A follower floats on the grease in a pail and keeps out air. It consists of two discs with a rubber wiper between them; this is the upper disc. Heights are from the follower's underside.

- Lower disc: its top lies at 5 mm out to a radius of about 80 mm, with a central boss 61 mm across and 11 mm high.
- Wiper: 3 mm rubber ring, 170 mm inside and 290 mm outside, its top at 4 mm. Its edge must be free to bend in pail bores of 265 to 285 mm.
- Hub: 40 mm spigot through the centre, 56 mm shoulder resting on this disc's boss.
- Two lifting eyes: M4 studs, 50 mm to either side of the centre, by which the follower is pulled out of the pail.
- Tooling must be cheap: all parts of the pump share €40,000.
- 2,000 a year; grease below, rain and dust above.

This disc has to lie on the lower one in the middle and on the wiper outside. I spin it from 1 mm DC01, a ductile steel. Spinning needs only a simple former, while a set of draw tools would weigh heavily on the tooling budget at 2,000 a year.

The diameter is 244 mm. That covers a 37 mm wide band of the wiper, enough to bond it. In the narrowest pail it still leaves 10.5 mm all round, where the 3 mm rubber can bend.

The boss is 62 mm wide inside, so it drops over the lower disc's boss with 0.5 mm to spare all round. Its flat top is 58 mm across and fully supports the hub's 56 mm shoulder. Near the wiper's inner edge, the sheet steps down by 1 mm to the rubber's height.

The 4.3 mm holes for the eyes are drilled after spinning, which would distort them. Zinc plating protects the steel from rain.

CAD program (CadQuery, mm):

```python
"""Upper disc."""

import math

import cadquery as cq

STRIP_R = 2
BOSS_D = 64
BOSS_HOLE = 40.3
SHEET_T = 1
DISC_D = 244
DISC_STEP_D = 164
WIPER_T = 3
DISC_MIDDLE, DISC_BOSS = 5, 11  # heights at which the two discs meet
EYE_X = 50
EYE_STUD_HOLE = 4.3
HALF = SHEET_T / 2

OUTER_R = STRIP_R + SHEET_T  # bend radius on the outside of the sheet
STEP_IN, STEP_OUT = DISC_STEP_D / 2 - 1, DISC_STEP_D / 2 + 1
STEP_Z = SHEET_T + WIPER_T
# sideways shift of the sheet's corners at the sloping step
SHIFT = HALF * math.tan(math.atan2(DISC_MIDDLE - STEP_Z, STEP_OUT - STEP_IN) / 2)

# corners of the section as (r, z, bend radius)
UPPER_SIDE = [
    (BOSS_HOLE / 2, DISC_BOSS + SHEET_T, 0),
    (BOSS_D / 2, DISC_BOSS + SHEET_T, OUTER_R),
    (BOSS_D / 2, DISC_MIDDLE + SHEET_T, STRIP_R),
    (STEP_IN + SHIFT, DISC_MIDDLE + SHEET_T, OUTER_R),
    (STEP_OUT + SHIFT, STEP_Z + SHEET_T, STRIP_R),
    (DISC_D / 2, STEP_Z + SHEET_T, 0),
]
LOWER_SIDE = [
    (BOSS_HOLE / 2, DISC_BOSS, 0),
    (BOSS_D / 2 - SHEET_T, DISC_BOSS, STRIP_R),
    (BOSS_D / 2 - SHEET_T, DISC_MIDDLE, OUTER_R),
    (STEP_IN - SHIFT, DISC_MIDDLE, STRIP_R),
    (STEP_OUT - SHIFT, STEP_Z, OUTER_R),
    (DISC_D / 2, STEP_Z, 0),
]


def spun(corners):
    """The section with its corners rounded, revolved about the Z axis."""
    points = [(r, z) for r, z, _ in corners]
    section = cq.Sketch().polygon(points + points[:1])
    for r, z, bend in corners:
        if bend:
            corner = cq.selectors.NearestToPointSelector((r, z, 0))
            section = section.reset().vertices(corner).fillet(bend)
    return (
        cq.Workplane("XZ")
        .placeSketch(section.reset())
        .revolve(360, (0, 0, 0), (0, 1, 0))
    )


eye_holes = (
    cq.Workplane("XY")
    .rarray(2 * EYE_X, 1, 2, 1)
    .circle(EYE_STUD_HOLE / 2)
    .extrude(DISC_BOSS + 2 * SHEET_T)
)

disc = spun(UPPER_SIDE + LOWER_SIDE[::-1]).cut(eye_holes)

result = disc
```
